On a model helicopter's rotor, this part holds one blade and turns about a fixed 6 mm spindle to set its pitch. Measured outward from the mast's axis, the spindle carries 6 x 12 x 4 mm ball bearings at 15.5 and 31.5 mm and a 6 x 12 x 4.5 mm thrust bearing at 26.5 mm. The blade's root is 13 mm thick and folds toward its leading edge on an M4 bolt at 68 mm; on the hub's side of the bolt it then needs 25 mm of free radius. A control lever pivots on a 2.5 mm tapping screw, parallel to the chord, 3 mm out from the mast's axis and 3 mm above the spindle, with its seat 14 mm ahead of the spindle. The hub's barrel, 15.4 mm in diameter, reaches out to 14 mm. The blade pulls with 790 N at 1,558 rpm, outdoors in oily exhaust. 20,000 are needed a year.

The 790 N pull decides the section, and 20,000 a year pays for a mould with side cores, so I use 30% glass-filled nylon. The fork has two 4 mm cheeks, 20 mm wide. The bolt presses on them with 790 / (2 x 4 x 4) = 25 MPa. The barrel is 17 mm across, which leaves 2.5 mm round the outer bearings, except behind the arm's pocket, and about 7 MPa of tension.

The thrust bearing stands against a shoulder at 26.5 mm. The outer seat is 12.04 mm, so that the radial bearing there floats and the pull can't pass through its balls.

The fork's root lies 27 mm from the bolt, clear of the 25 mm that the folding root sweeps. An arm reaches back beside the hub to the lever's pivot. Its inner face is 9 mm from the spindle's axis, 1.3 mm clear of the hub's barrel. A pocket thins the arm's heavy root for moulding. Its floor lies 7.2 mm from the spindle's axis, so the wall is down to 1.2 mm where it laps the seats of the inner bearing and the thrust bearing, over less than 2 mm of each one's length.

The model, in FreeCAD:

```python
"""Blade grip."""

import math
import FreeCAD as App
import Part
from FreeCAD import Vector

X, Y, Z = Vector(1, 0, 0), Vector(0, 1, 0), Vector(0, 0, 1)
DRAFT = 1
LEAD_IN = 0.4
PILOT_PIVOT = 2
BEARINGS = {  # bore, outside, width; inner ring
    "693": (3, 8, 4, 4.8), "MR84": (4, 8, 3, 5.2), "684": (4, 9, 4, 5.6), "685": (5, 11, 5, 6.9),
    "MR126": (6, 12, 4, 7.8), "688": (8, 16, 5, 10.6), "6705": (25, 32, 4, 27.4),
}
GRIP_BEARING_X = (15.5, 31.5)
FORK_ROOT = 41
BLADE_BOLT_X = 68
FORK_GAP = 13
CHEEK_T = 4
THRUST_X = 26.5
BLADE_BOLT_D = 4
MIXER_PIVOT = Vector(3, -14, 3)


def side_plane(y=0):
    """Sketches in x and z at that y; it faces -Y, toward the blade's leading edge."""
    return App.Placement(Vector(0, y, 0), App.Rotation(X, 90))


def outline(points, height=0, inset=0):
    """A counter-clockwise polygon, drawn in by the inset; a third number rounds that corner."""
    corners = []
    for i, p in enumerate(points):
        before, at, after = (Vector(q[0], q[1], height) for q in (points[i - 1], p, points[(i + 1) % len(points)]))
        a, b = (at - before).normalize(), (after - at).normalize()
        at = at + Z.cross(a + b) * (inset / (1 + a.dot(b)))
        if len(p) == 3:
            radius = p[2] - inset
            reach = radius * math.tan(a.getAngle(b) / 2)
            first, last = at - a * reach, at + b * reach
            centre = first + Z.cross(a) * radius
            corners.append((first, centre + (at - centre).normalize() * radius, last))
        else:
            corners.append((at,))
    edges = []
    for i, corner in enumerate(corners):
        edges.append(Part.LineSegment(corners[i - 1][-1], corner[0]).toShape())
        if len(corner) == 3:
            edges.append(Part.Arc(*corner).toShape())
    return Part.Wire(edges)


def box(x0, x1, y0, y1, radius):
    return [(x, y, radius) for x, y in ((x0, y0), (x1, y0), (x1, y1), (x0, y1))]


def extruded(points, amount, plane=App.Placement()):
    """Extrudes an outline by the amount each way."""
    solid = Part.Face(outline(points, -amount)).extrude(Z * (2 * amount))
    return solid.transformed(plane.toMatrix())


def drafted(points, plane, amount, angle=DRAFT):
    """Extrudes an outline by the amount, narrowing with the mould's draft."""
    inset = abs(amount) * math.tan(math.radians(angle))
    solid = Part.makeLoft([outline(points), outline(points, amount, inset)], True, True)
    return solid.transformed(plane.toMatrix())


def peg(at, way, d, length):
    return Part.makeCylinder(d / 2, length, at, way)


def through(at, way, d, length=200):
    return peg(at - way * (length / 2), way, d, length)


def seat(at, way, d, depth):
    """A bore with a lead-in at its mouth."""
    return [peg(at, way, d, depth), Part.makeCone(d / 2 + LEAD_IN, d / 2, LEAD_IN, at, way)]


GRIP_BORE, GRIP_SEAT_D = 8.6, BEARINGS["MR126"][1] + 0.04


def pitch_arm_outline():
    end = MIXER_PIVOT.x - 4.5
    return [(end, MIXER_PIVOT.z - 4.5, 4), (20, -4), (30, -4, 2), (30, 4, 2), (20, 5), (end, MIXER_PIVOT.z + 4.5, 4)]


start, half, tip = GRIP_BEARING_X[0], FORK_GAP / 2, BLADE_BOLT_X + 10
_, outside, width, _ = BEARINGS["MR126"]

fork = [(FORK_ROOT - 8, -6), (FORK_ROOT - 1, -half - CHEEK_T), (tip, -half - CHEEK_T), (tip, -half), (FORK_ROOT, -half)]
fork = fork + [(x, -z) for x, z in fork[::-1]]
grip = drafted(fork, side_plane(), 10, angle=0.6).fuse(drafted(fork, side_plane(), -10, angle=0.6)).removeSplitter()
grip = grip.common(extruded([(FORK_ROOT - 9, -7), (FORK_ROOT + 2, -10.5), (tip, -10.5, 9), (tip, 10.5, 9), (FORK_ROOT + 2, 10.5), (FORK_ROOT - 9, 7)], 15))
grip = grip.fuse(peg(Vector(start, 0, 0), X, 17, FORK_ROOT - start)).removeSplitter()

arm_plane = side_plane(MIXER_PIVOT.y + 2.5)
grip = grip.fuse(extruded(pitch_arm_outline(), 2.5, arm_plane)).removeSplitter()
web = drafted(pitch_arm_outline(), arm_plane, MIXER_PIVOT.y + 2.5, angle=-0.6)
web = web.common(Part.makeBox(100, 100, 100, Vector(start, -50, -50)))
grip = grip.fuse(web).removeSplitter()

for tool in (
    drafted(box(start + 2.2, 27.8, -1.9, 2.3, 1), side_plane(MIXER_PIVOT.y), -6.8),
    through(Vector(0, 0, 0), X, GRIP_BORE),
    *seat(Vector(start, 0, 0), X, outside, width),
    *seat(Vector(FORK_ROOT, 0, 0), -X, GRIP_SEAT_D, FORK_ROOT - THRUST_X),
    through(Vector(BLADE_BOLT_X, 0, 0), Z, BLADE_BOLT_D + 0.1),
    through(MIXER_PIVOT, Y, PILOT_PIVOT, 12),
):
    grip = grip.cut(tool)

result = grip.removeSplitter()
Part.show(result)
```
